A warehouse robot's drive wheel needs a tread that grips dusty concrete at up to 2.1 m/s, 1,600 a year. Its cast iron rim is 184 mm across and 50 wide, blasted and primed. Twelve drilled holes, 8 mm across and 2.5 deep with conical bottoms, lie 9 mm in from each edge. The axle stands 100 mm above the floor. The wheel carries up to 3.3 kN, drives with 95 N m at most, and scrubs sideways whenever the robot turns on the spot. The tread must not come loose.

Thermoplastic polyurethane of 93 Shore A carries the load on an 8 mm layer, and can be injection moulded straight onto the rim. The finished hub is the insert, so no tyre has to be stretched or pressed on.

The tread sticks in two ways. The bond covers π x 184 x 50 = 28,900 mm², but the peak torque's 1,030 N enters where the tread meets the floor. Over a footprint of about 20 x 50 mm it loads the bond to 1 MPa, which polyurethane on primed iron bears several times over. The material also flows into the 24 holes. If the bond failed, the soft tread would pass most of the force to the nearest studs. On only two of them, 2 x 50 mm², it would be 10 MPa, roughly half of what the material bears once. They also help against side scrub. But half of its strength is too much for a load that comes back with every turn of the wheel, so the studs are only a short reserve. In service the bond must carry the tread, and a wheel whose bond has let go must be changed at once.

The tread is 200 mm across at its middle and 199 at its edges. This slight crown gives the mould about 1 degree of draft each way from a parting line at the middle. The edges are rounded to 3 mm.

The part in CadQuery (millimetres):

```python
"""Tyre, lying flat: the axle is the z axis, and one edge is at z = 0."""

import cadquery as cq

WHEEL_R = 100
WHEEL_W = 50
TREAD = 8
TYRE_KEY, TYRE_KEYS, TYRE_KEY_Z = (8, 2.5), 12, (9, 41)


def rim_keys():
    """Drilled holes with their points, or the studs that fill them."""
    key, deep = TYRE_KEY
    stud = (
        cq.Workplane("XY", origin=(0, TREAD - WHEEL_R, 0))
        .polyline([(0, -deep), (key / 2, -deep), (key / 2, deep), (0, deep + 0.3 * key)])
        .close()
        .revolve(360, (0, 0, 0), (0, 1, 0))
    )
    return [
        stud.rotate((0, 0, 0), (0, 0, 1), k * 360 / TYRE_KEYS).translate((0, 0, z))
        for z in TYRE_KEY_Z
        for k in range(TYRE_KEYS)
    ]


# 93 Shore A polyurethane, bonded to the blasted and primed rim; it is moulded on, not cast
inner = WHEEL_R - TREAD
tyre = (
    cq.Workplane("XZ")
    .polyline([
        (inner, 0),
        (WHEEL_R - 0.5, 0),
        (WHEEL_R, WHEEL_W / 2),
        (WHEEL_R - 0.5, WHEEL_W),
        (inner, WHEEL_W),
    ])
    .close()
    .revolve(360, (0, 0, 0), (0, 1, 0))
    .edges(cq.selectors.RadiusNthSelector(1))
    .fillet(3)
)
for stud in rim_keys():
    tyre = tyre.union(stud)

result = tyre
```
